This side piece closes a robot's lower arm and carries the far bearings of two joints 270 mm apart; sizes are in mm from the lower joint, forward and up, and outward from the inner face. The bearings, 114.3 by 6.35 at the lower joint and 85 by 10 at the upper, start 2 outward. The arm's bridge meets the inner face round (−8, 128), with M5 threads 24 either side and 26 above and below that point, 5 mm dowels at (−8, 156) and (−2, 100), and a 36 opening for motor leads. A cover closes the piece 26 outward, with an outline of radius 68 and 52 round the joints, hollow flanks of radius 1000 between them, and M3 screws at (±48, 66) and (±41, 212); a 20 mm bundle of leads climbs under it and needs holding. A hard stop puts 1.1 kN on the lower bearing; 100 are made a year.

The piece is an open tray 26 mm deep, so it can be sand cast in A356 without a core. The floor is 6 mm thick, the rim about 5 mm, and the inside walls have 2° of draft.

Both bearing seats are bored from the inner face, and 0.5 mm deeper than the bearings reach, so screwing the piece down can't load the balls sideways. Their bores are 0.03 mm over size for retaining compound. Behind each seat a smaller opening lets leads through and leaves a lip.

The floor rises to 10 mm at the bridge, where four M5 screws clamp it. A stop load at the bearing tries to turn the piece about the bridge, so two dowels back up the screws. One sits in a hole and the other in a slot, which allows for error in their spacing. Two bosses with M6 threads take clips for the bundle, and four more hold the cover's M3 screws.

The part in CadQuery (millimetres):

```python
"""Arm support, about the lower joint, J2: x is forward and z up. The inner face is y = -54, and outward is -y. J3 is the upper joint."""

import math
import cadquery as cq

PITCH = {3: 0.5, 6: 1}
TAP_DRILL = {3: 2.5, 6: 5}
CLEARANCE = {5: 5.5}
RUN_OUT = 2.5  # pitches of drilled hole under a blind thread
LEAD = 0.5  # lead-in chamfer of bores
SLIP = 0.04  # play of a dowel across its slot
BOTH = (-1, 1)

P_CLIP_REACH = {8: 14, 12: 15, 15: 16, 18: 17, 20: 18}

LOWER_ARM = 270
CAST_WALL = 5
POCKET_DRAFT = 2
COVER_BOSS = 10
DOWEL = 5
GUIDE_RUN = 2
ARM_IN = 54
J2_BEARING = (114.3, 6.35, 0.03)  # outer diameter, width, play in the seat
J3_BEARING = (85, 10, 0.03)
BEARING_Y = -56
ARM_R2, ARM_R3, ARM_WAIST = 68, 52, 1000  # radius round J2, round J3, and of the hollow flanks
ARM_FLOOR, ARM_RIM = 60, 80
ARM_SIDE = [(ARM_IN, 2.8), (ARM_IN + 1.2, 1.2), (ARM_IN + 3.5, 0), (ARM_FLOOR, -0.4), (ARM_RIM, 0)]  # y, and how far the outline is drawn in
BRIDGE_X = -8
BRIDGE_Z = 128
BRIDGE_WAY = 36
ARM_COVER_SCREWS = [(s * x, z) for x, z in ((48, 66), (41, 212)) for s in BOTH]
BRIDGE_SCREWS = [(BRIDGE_X + s * 24, BRIDGE_Z + t * 26) for s in BOTH for t in BOTH]
BRIDGE_DOWELS = [(BRIDGE_X, BRIDGE_Z + 28), (BRIDGE_X + 6, BRIDGE_Z - 28)]  # a hole and a slot

SUPPORT_PAD, SUPPORT_FRAME, BEARING_FLOAT, BEARING_LIP = 64, (64, 70, 8), 0.5, 3.5
HARNESS_D, CLIP_BOSS, CLIP_BOSS_TOP = 20, 15, 68
CLIP_SCREWS = [(P_CLIP_REACH[HARNESS_D], z) for z in (79, 192)]
SUPPORT_SEATS = [(J2_BEARING, 0), (J3_BEARING, LOWER_ARM)]
SUPPORT_WAYS = [*[(0, z, bearing[0] - 5) for bearing, z in SUPPORT_SEATS], (BRIDGE_X, BRIDGE_Z, BRIDGE_WAY)]


def outward(depth):
    """A workplane that far from the middle of the arm: its axes are x and z, and its normal is -y."""
    return cq.Workplane("XZ", origin=(0, -depth, 0))


def arm_outline(depth, drawn_in=0):
    r2, r3, flank = ARM_R2 - drawn_in, ARM_R3 - drawn_in, ARM_WAIST + drawn_in
    z = ((r2 + flank) ** 2 - (r3 + flank) ** 2 + LOWER_ARM**2) / (2 * LOWER_ARM)
    x = math.sqrt((r2 + flank) ** 2 - z**2)
    low = (x * r2 / (r2 + flank), z * r2 / (r2 + flank))
    high = (x * r3 / (r3 + flank), LOWER_ARM + (z - LOWER_ARM) * r3 / (r3 + flank))
    return (
        outward(depth)
        .moveTo(-low[0], low[1])
        .threePointArc((0, -r2), low)
        .threePointArc((x - flank, z), high)
        .threePointArc((0, LOWER_ARM + r3), (-high[0], high[1]))
        .threePointArc((flank - x, z), (-low[0], low[1]))
        .close()
        .val()
    )


def pad(points, length, width, radius, height):
    """Rounded rectangles that rise from the floor and narrow with the draft."""
    return (
        outward(ARM_FLOOR)
        .pushPoints(points)
        .rect(length - 2 * radius, width - 2 * radius)
        .offset2D(radius)
        .extrude(height, taper=POCKET_DRAFT)
    )


def drafted(x, z, d, height):
    """A round boss that rises from the floor and narrows with the draft."""
    top = d / 2 - height * math.tan(math.radians(POCKET_DRAFT))
    return cq.Workplane(obj=cq.Solid.makeCone(d / 2, top, height, cq.Vector(x, -ARM_FLOOR, z), cq.Vector(0, -1, 0)))


def seat_depth(bearing):
    return -BEARING_Y - ARM_IN + bearing[1] + BEARING_FLOAT


def bore(z, d, depth):
    """A seat with its lead-in."""
    return (
        cq.Workplane("XY", origin=(0, -ARM_IN, z))
        .polyline([(0, 0), (d / 2 + LEAD, 0), (d / 2, -LEAD), (d / 2, -depth), (0, -depth)])
        .close()
        .revolve(360, (0, 0, 0), (0, 1, 0))
    )


def tapped(body, mouth, points, screw, depth):
    """Cuts blind threaded holes from the outer side."""
    thread = outward(mouth).pushPoints(points).circle(screw / 2).extrude(-depth)
    core = outward(mouth).pushPoints(points).circle(TAP_DRILL[screw] / 2).extrude(-(depth + RUN_OUT * PITCH[screw]))
    return body.cut(thread).cut(core)


# The hollow behind the cover, less the bosses of its screws
lean = math.tan(math.radians(POCKET_DRAFT))
depth = ARM_RIM - ARM_FLOOR
tray = cq.Workplane(
    obj=cq.Solid.makeLoft(
        [arm_outline(ARM_FLOOR + rise, CAST_WALL + (depth - rise) * lean - 0.4) for rise in (0, depth)], True
    )
)
cover_bosses = [(x + math.copysign(4, x), z) for x, z in ARM_COVER_SCREWS]
tray = tray.cut(pad(cover_bosses, COVER_BOSS + 9.5, COVER_BOSS + 1.5, 5.5, depth))
tray = tray.cut(pad([(BRIDGE_X, BRIDGE_Z)], *SUPPORT_FRAME, SUPPORT_PAD - ARM_FLOOR))
for bearing, z in SUPPORT_SEATS:
    tray = tray.cut(drafted(0, z, bearing[0] + 15, ARM_IN + seat_depth(bearing) + BEARING_LIP - ARM_FLOOR))
for x, z in CLIP_SCREWS:
    tray = tray.cut(drafted(x, z, CLIP_BOSS, CLIP_BOSS_TOP - ARM_FLOOR))

support = cq.Workplane(obj=cq.Solid.makeLoft([arm_outline(y, drawn_in) for y, drawn_in in ARM_SIDE], True))
support = support.cut(tray)
for x, z, d in SUPPORT_WAYS:
    support = support.cut(outward(ARM_IN).center(x, z).circle(d / 2).extrude(ARM_RIM - ARM_IN))
for bearing, z in SUPPORT_SEATS:
    support = support.cut(bore(z, bearing[0] + bearing[2], seat_depth(bearing)))

# Dowels and screws of the bridge
through = SUPPORT_PAD - ARM_IN
support = (
    support
    .cut(outward(ARM_IN).pushPoints(BRIDGE_DOWELS[1:]).slot2D(GUIDE_RUN + DOWEL + SLIP, DOWEL + SLIP, 90).extrude(through))
    .cut(outward(ARM_IN).pushPoints(BRIDGE_SCREWS).circle(CLEARANCE[5] / 2).extrude(through))
    .cut(outward(ARM_IN).pushPoints(BRIDGE_DOWELS[:1]).circle(DOWEL / 2).extrude(through))
)

support = tapped(support, ARM_RIM, ARM_COVER_SCREWS, 3, 8)
support = tapped(support, CLIP_BOSS_TOP, CLIP_SCREWS, 6, 9)

result = support
```
